- Clamps the front bearings in a spindle's nose and helps to keep dust out of them.
- Datum: front face of the foremost bearing, 15 × 24 × 5; forward is positive.
- Only the outer ring may be touched. The inner ring and the shaft's Ø19 nose, which ends at 4.2, turn at 40,000 rpm.
- The steel nose has an M26 × 0.75 thread from 1.3 to 13, where it ends.
- A tool holder enters from the front with a Ø20.4 hub that reaches back to 4.5. Its Ø30 cover stands at 15.5.
- Up to 990 N forward at standstill, when a tool is released.
- A trickle of air flows outward past the shaft.
- Build rate 300 a year.

A threaded ring fits here because the nose has no wall to spare for screws. It is turned from 303 stainless, which stands bare in chips and air.

The rear face presses the outer ring between Ø22 and the ring's edge break at Ø23.4, an area of 50 mm², so 990 N makes 20 MPa. Inside Ø22 the face is set back 0.3 mm, clear of the turning inner ring.

A thin lip comes in to Ø19.6, 0.3 mm from the shaft's nose. That narrow gap throttles the air to a trickle and faces incoming dust. In front of the lip the bore is Ø22, with a 0.8 mm chamfer that leads the holder's hub in.

The cap is 15 mm long, so it stands 2 mm out of the nose and 0.5 mm short of the holder's cover. Four key slots, 3 mm wide and 1.2 mm deep, lie in that free end.

CAD program (OpenSCAD, mm):

```openscad
// Bearing cap. Clamps the front bearings; its lip runs close round the shaft's nose, and its mouth leads the holder in.

$fn = 96;

eps = 0.01;

slot_w = 3;  // key slots in ring nuts
slot_depth = 1.2;
shoulder_z = 136;
shaft_nose_d = 19;
ring_gap = 0.3;
cap_thread = 26;
cap_end_z = 151;
cap_bore = 22;
cap_lip_l = 1.8;

function toward(point, other, distance) =
    point + distance * (other - point) / norm(other - point);

// Half section of a round piece: corners are [diameter, z] or [diameter, z, chamfer].
module section(corners) {
    points = [for (corner = corners) [corner[0] / 2, corner[1]]];
    n = len(points);
    polygon([
        for (i = [0 : n - 1])
            each len(corners[i]) > 2
                ? [for (j = [i + n - 1, i + 1]) toward(points[i], points[j % n], corners[i][2])]
                : [points[i]]
    ]);
}

// Four slots across the face of a ring nut.
module key_slots(d, z) {
    translate([0, 0, z - slot_depth])
        linear_extrude(slot_depth + eps) {
            square([d + 2, slot_w], center = true);
            square([slot_w, d + 2], center = true);
        }
}

length = cap_end_z - shoulder_z;
lip = shaft_nose_d + 2 * ring_gap;

difference() {
    rotate_extrude()
        section([
            [cap_bore, 0],
            [cap_thread, 0, 0.7],
            [cap_thread, length, 0.3],
            [cap_bore, length, 0.8],
            [cap_bore, cap_lip_l],
            [lip, cap_lip_l],
            [lip, ring_gap],
            [cap_bore, ring_gap]
        ]);
    key_slots(cap_thread, length);
}
```
